Please design the barrel of a 20 mm bore air cylinder. It is 73 mm long between two covers and must not stand outside their 35.5 mm square. All positions are from the bore's axis.

- Bore: 20 H8. A piston seal slides in it over 60 mm at 0.6 m/s, and a cover spigot with an O-ring enters each end by 2.2 mm.
- Covers: M8 × 1 screws on the square (±11, ±11) reach 10.1 mm into the ends. Each cover has two, at diagonal corners; the rear pair is on the other diagonal from the front pair. Stops load each cover with up to 1.6 kN.
- Two 6 mm guide rods enter from the front and run free through the diagonal corners of that same square that have no front screws. They stop 1.9 mm short of the rear screws.
- Magnetic switches lie in T-slots on the left, right and bottom: mouth 5.5 mm, 6.9 mm wide inside, floor at 11.75 mm, lips' inner faces at 15.4 mm.

Pressure is 10 bar, 15 bar at proof, at −20 to 80 °C. Keep it light. We make 5,000 a year.

Slots and guide channels run the whole length, so the barrel is an extruded 6063-T6 profile, which also lets the switches sense through it. It is cut, faced, bored and honed, then hard anodised for the sliding seal.

The section is 35.0 mm square, 0.25 mm inside the covers on each side, so profile tolerance doesn't show as an overhang. The four corner channels are 7 mm: the tapping size for M8 × 1, and 0.5 mm clear round a guide rod. Threads go 13 mm deep, for 10.1 mm of screw and the tap's lead.

The slot floors leave 1.75 mm to the bore. The thinnest wall is 1.2 mm, at the bore's mouth beside a thread; at 15 bar it sees 1.5 × 10.3 / 1.2 = 13 MPa. A void under the plain top face saves mass behind a 1.6 mm skin.

A 30° lead-in, 0.5 mm long, guides the seals at each end. Both ends are alike, so either can face forward.

The part in build123d (millimetres):

```python
"""Barrel."""

import math
from build123d import *

BORE = 20
STROKE = 60
SIDE = 35.5  # across the covers
BODY_L = 37 + STROKE
COVER_T = 12
BARREL_L = BODY_L - 2 * COVER_T
MOUNT_PITCH = 22  # ISO 21287 mounting square
BREAK = 0.1  # at the mouths of the threads
PITCH = {4: 0.7, 5: 0.8, 6: 1, 8: 1}  # M8 is the fine thread M8 x 1
CORE = {d: round(d - p, 1) for d, p in PITCH.items()}  # tap drills
FLANK_R = 12.5  # the sides lean in above and below the mounting holes
FLANK_ANGLE = 28
CORNER_R = 1
BARREL_INSET = 0.25  # the covers stand proud of the barrel
SLOT_ANGLES = (0, 180, 270)
SLOT_MOUTH = 5.5
SLOT_W = 6.9
SLOT_FLOOR = SIDE / 2 - 6
SLOT_LIP = SIDE / 2 - 2.35
SLOT_FLOOR_R = 0.8
SLOT_R = 0.4
SLOT_LIP_R = 0.25
MOUNTS = [(x * MOUNT_PITCH / 2, y * MOUNT_PITCH / 2) for x, y in ((1, 1), (-1, 1), (-1, -1), (1, -1))]
SCREW_THREAD = 8
BARREL_THREAD_L = 13  # with the tap's lead
BORE_LEAD_L = 0.5  # lead-in for the seals
BORE_LEAD_ANGLE = 30
PROFILE_WALL = 1.6  # round the void under the top face
VOID_R = 0.8
UP = (Align.CENTER, Align.CENTER, Align.MIN)
DOWN = (Align.CENTER, Align.CENTER, Align.MAX)


def outline_corners(inset=0):
    """Corners (x, y, radius) of the outline with its three sensor slots, anticlockwise."""
    half, lean = SIDE / 2 - inset, math.radians(FLANK_ANGLE)
    knee = MOUNT_PITCH / 2 + (FLANK_R - inset) * math.tan(lean / 2)
    flank = [(half, knee, FLANK_R - inset), (half - (half - knee) * math.tan(lean), half, CORNER_R)]
    slot = [(SLOT_FLOOR, SLOT_W / 2, SLOT_FLOOR_R), (SLOT_LIP, SLOT_W / 2, SLOT_R), (SLOT_LIP, SLOT_MOUTH / 2, SLOT_LIP_R), (half, SLOT_MOUTH / 2, SLOT_R)]
    corners = [(sx * x, sy * y, r) for x, y, r in flank for sx in (1, -1) for sy in (1, -1)]
    order = [math.atan2(y, x) % math.tau for x, y, _ in corners]
    for angle in map(math.radians, SLOT_ANGLES):
        c, s = round(math.cos(angle)), round(math.sin(angle))
        for x, y, r in [(x, -y, r) for x, y, r in slot[::-1]] + slot:
            corners.append((c * x - s * y, s * x + c * y, r))
            order.append(angle)
    return [corner for _, corner in sorted(zip(order, corners), key=lambda pair: pair[0])]


def outline(inset=0):
    corners = outline_corners(inset)
    with BuildSketch() as section:
        Polygon(*[(x, y) for x, y, _ in corners], align=None)
        for x, y, r in corners:
            fillet(section.vertices().sort_by_distance((x, y, 0))[0], r)
    return section.sketch


def barrel_void():
    """The hollow between bore, top face and the two upper channels."""
    top = SIDE / 2 - BARREL_INSET - PROFILE_WALL
    with BuildSketch() as void:
        with Locations((0, top)):
            Rectangle(MOUNT_PITCH, top - MOUNT_PITCH / 2 + PROFILE_WALL, align=(Align.CENTER, Align.MAX))
        Circle(SLOT_FLOOR, mode=Mode.SUBTRACT)
        with Locations(MOUNTS[:2]):
            Circle(SCREW_THREAD / 2 + PROFILE_WALL, mode=Mode.SUBTRACT)
        fillet(void.vertices(), VOID_R)
    return void.sketch


with BuildPart() as barrel:
    extrude(outline(BARREL_INSET), amount=BARREL_L)
    extrude(barrel_void(), amount=BARREL_L, mode=Mode.SUBTRACT)
    Cylinder(BORE / 2, BARREL_L, align=UP, mode=Mode.SUBTRACT)
    with Locations(MOUNTS):
        Cylinder(CORE[SCREW_THREAD] / 2, BARREL_L, align=UP, mode=Mode.SUBTRACT)
    mouth = BORE / 2 + BORE_LEAD_L * math.tan(math.radians(BORE_LEAD_ANGLE))
    for end in (Plane.XY.offset(BARREL_L), Plane.XY.rotated((0, 180, 0))):  # both ends alike
        with Locations(end):
            Cone(BORE / 2, mouth, BORE_LEAD_L, align=DOWN, mode=Mode.SUBTRACT)
            with Locations(MOUNTS):
                CounterSinkHole(SCREW_THREAD / 2, SCREW_THREAD / 2 + BREAK, BARREL_THREAD_L, 90)

result = barrel.part
```
